Two tapered roller bearings carry a rotary table's spindle, and their preload depends on how far the rear bearing's inner ring can be pushed along the shaft. This part sets that distance.

- It sits between a spindle shoulder, 85 mm in diameter, and the inner ring, nominally 4 mm away. A nut clamps all three together.
- Spindle seat: 75 mm, undercut to 74 mm for the first 3 mm from the shoulder. The inner ring's flat face runs from 77 to about 81 mm; beyond it, out to 93 mm, are the cage and rollers, which the spacer must not touch.
- A fixed bore of 97 mm surrounds it.
- Axial force: allow 5 kN.
- The right length is known only when each table is measured at assembly.
- It turns with the spindle, in grease. One for each of 300 tables a year.

Because every table needs its own length, this is a plain ring that a fitter can put on a surface grinder. It is turned from C45 with grinding stock on its length, and ground to suit at about 4 mm.

The outside is 81 mm, where the inner ring's flat face ends, and stands 8 mm clear of the fixed bore. At 85 mm, level with the shoulder, it would reach about 2 mm over the bearing's cage, which turns at another speed than the inner ring and would rub. The bearing maker's limit for a shoulder at this end is still to be looked up; if it is smaller than 81 mm, the outside must come down to it. The inside is 75.2 mm: it slides freely over the 75 mm seat, since the faces do the work and the ring need not centre anything.

It bears on the inner ring from 77 to 81 mm, about 500 mm², so 5 kN gives 10 MPa and the steel can stay soft. The edges have no chamfers. The two faces must be parallel, or the bearing would be clamped askew; grinding both gives that.

The part in FreeCAD (millimetres):

```python
"""Preload spacer. Ground to the length that preloads the main bearings."""

import FreeCAD as App
import Part
from FreeCAD import Vector

REAR_BEARING = (75, 105, 20, 16)
SPACER_T = 4
SPACER_D = 81  # no larger: the bearing's cage begins here

outer = Part.makeCylinder(SPACER_D / 2, SPACER_T)
bore = Part.makeCylinder((REAR_BEARING[0] + 0.2) / 2, SPACER_T + 2, Vector(0, 0, -1))

result = outer.cut(bore)
Part.show(result)
```
